The lift shaft of a climbing plastering head is driven through this wheel by a 40-tooth, module 2, 20° pinion, 96 mm from the shaft's axis, at 33 rpm with 48 N m and peaks of 96 N m. The shaft is 25 mm in diameter with an 8 × 7 × 25 key and a 28 mm shoulder; measured from that shoulder, the pinion's teeth lie from 16 to 36 mm, a guard sheet with a 50 mm opening stands at 9 mm, and a side plate at 46 mm. The guard's rim leaves a radius of 68 mm, mortar dust gets in, and 400 are needed a year.

The centre distance settles the teeth: 2 × 96 / 2 − 40 = 56, on a 112 mm pitch circle. The rim is 20 mm wide, to match the pinion.

A 45 mm hub runs on for 16 mm, through the guard's opening, and seats on the shaft's shoulder. The bore is then 36 mm long and covers the whole key. An M6 set screw in the hub, a quarter turn from the keyway, stops the wheel from sliding off.

C45 is turned, hobbed and broached. The teeth are hardened against dust, and the bore is ground afterwards to 25.03 mm. At the peak the tooth force is 96 / 0.056 = 1.7 kN, about 105 MPa at the root.

Six 20 mm holes take out 0.3 kg, which the head would otherwise carry up every wall. They leave 7.5 mm under the tooth roots and 3.5 mm outside the hub.

CAD program (build123d, mm):

```python
"""Gear wheel. z = 0 is the teeth's face toward the side plate; the hub's end, at z = 36, seats on the shaft's shoulder."""

from math import acos, cos, degrees, pi, radians, sin, tan
from build123d import *

def polar(centre, radius, angle):
    return centre[0] + radius * cos(radians(angle)), centre[1] + radius * sin(radians(angle))


MODULE = 2
BACKLASH = 0.2
WHEEL_TEETH = 56
SHAFT_D = 25
GEAR_W = 20
WHEEL_BORE = SHAFT_D + 0.03
WHEEL_HUB = 45
WHEEL_HUB_L = 16
WHEEL_HOLES, WHEEL_HOLE_D, WHEEL_HOLES_R = 6, 20, 36  # to lighten it
WHEEL_KEY = (8, 7, 25, 4)


def at(point, z=(0, 0, 1), x=None):
    """A place whose z points the given way."""
    z = Vector(z).normalized()
    return Location(Plane(point, x or ((0, 1, 0) if abs(z.X) > 0.9 else (1, 0, 0)), z))


UP = (Align.CENTER, Align.CENTER, Align.MIN)
DOWN = (Align.CENTER, Align.CENTER, Align.MAX)


def drill(d, depth, *places):
    """Holes that run in from each place, against its z."""
    with Locations(*places):
        Cylinder(d / 2, depth, align=DOWN, mode=Mode.SUBTRACT)


def rod(d, z0, z1, place=Location(), mode=Mode.ADD):
    """A cylinder between two heights on the z of a place."""
    with Locations(place * Pos(0, 0, min(z0, z1))):
        Cylinder(d / 2, abs(z1 - z0), align=UP, mode=mode)


def upright(edges):
    face = Face(Wire(edges))
    return face if face.normal_at().Z > 0 else -face


def teeth(module, count):
    """Adds a 20 degree involute gear with a tooth on +x."""
    r = module * count / 2
    base, tip, root = r * cos(radians(20)), r + module, r - 1.25 * module
    involute = lambda radius: tan(acos(base / radius)) - acos(base / radius)
    half = lambda radius: degrees((pi * module - BACKLASH * module / 2) / (4 * r) + involute(r) - involute(max(radius, base)))
    form = max(base, root + 0.35 * module)
    foot = min(half(form) + degrees(0.3 * module / root), 0.47 * 360 / count)
    edges, step = [], 360 / count
    for k in range(count):
        spot = lambda radius, angle: polar((0, 0), radius, k * step + angle)
        for side in (-1, 1):
            edges.append(Edge.make_three_point_arc(*(spot(v, side * half(v)) for v in (form, (form + tip) / 2, tip))))
            edges.append(Edge.make_three_point_arc(spot(form, side * half(form)), spot(0.3 * form + 0.7 * root, side * (0.7 * half(form) + 0.3 * foot)), spot(root, side * foot)))
        edges.append(Edge.make_three_point_arc(*(spot(tip, side * half(tip)) for side in (-1, 0, 1))))
        edges.append(Edge.make_three_point_arc(spot(root, foot), spot(root, step / 2), spot(root, step - foot)))
    add(upright(edges))


def keyway_top(d, key):
    return d / 2 + key[1] - key[3] + 0.3


def gear(count, width, bore, key, hub=None):
    """hub: its diameter, and where it ends along z."""
    with BuildPart() as wheel:
        with BuildSketch():
            teeth(MODULE, count)
        extrude(amount=width)
        if hub:
            rod(hub[0], 0, hub[1])
        with BuildSketch() as room:
            Circle(bore / 2)
            Rectangle(keyway_top(bore, key), key[0], align=(Align.MIN, Align.CENTER))
        extrude(room.sketch, amount=60, both=True, mode=Mode.SUBTRACT)
    return wheel.part


WHEEL_SCREW_Z = GEAR_W + WHEEL_HUB_L / 2
bore = WHEEL_BORE

with BuildPart() as wheel:
    add(gear(WHEEL_TEETH, GEAR_W, bore, WHEEL_KEY, (WHEEL_HUB, GEAR_W + WHEEL_HUB_L)))
    drill(6, WHEEL_HUB / 2, at((0, WHEEL_HUB / 2, WHEEL_SCREW_Z), (0, 1, 0)))
    with PolarLocations(WHEEL_HOLES_R, WHEEL_HOLES, 180 / WHEEL_HOLES):
        Hole(WHEEL_HOLE_D / 2)

result = wheel.part
```
